In a breaker's trip mechanism a 3 mm thick steel lever turns on a fixed pin between two cheeks. Something on each side must keep it in the middle, so that its nose stays under the latch.

- The pin is 4 mm in diameter and is pressed into both cheeks.
- The cheeks' inner faces are 28 mm apart, and the lever's middle plane lies halfway.
- The lever must swing freely, with no more than 0.5 mm of total side play.
- Side forces are light; the pin carries the working load.
- The part goes in before the pin, which is then pushed through from one side.
- Greased, indoors. Two per breaker, 40,000 a year.

Each side has (28 − 3) / 2 = 12.5 mm between lever and cheek. A plain tube 12.3 long fills it and leaves 0.2 a side, 0.4 in all, which is inside the limit and keeps the lever free.

Tube of 6 mm outside and 0.8 wall has a 4.4 bore. That passes the 4 mm pin easily during assembly, and the ring still bears on the lever all round the pin. Nothing here calls for a turned shape or a strong steel, so it is S235 tube sawn to length. Tumbling takes off the saw burrs, which would otherwise use up the small side play, and zinc plating protects it. Both ends are alike, so it cannot be fitted the wrong way round.

The part in OpenSCAD (millimetres):

```openscad
// Lever spacer.

$fn = 96;

THICK = 2;
PLAY = 0.2;
LEVER_T = 3;
MECHANISM_W = 32;
SPACER_D = 6;
SPACER_WALL = 0.8;
SPACER_L = (MECHANISM_W - LEVER_T) / 2 - THICK - PLAY;

linear_extrude(SPACER_L)
    difference() {
        circle(d = SPACER_D);
        circle(d = SPACER_D - 2 * SPACER_WALL);
    }
```
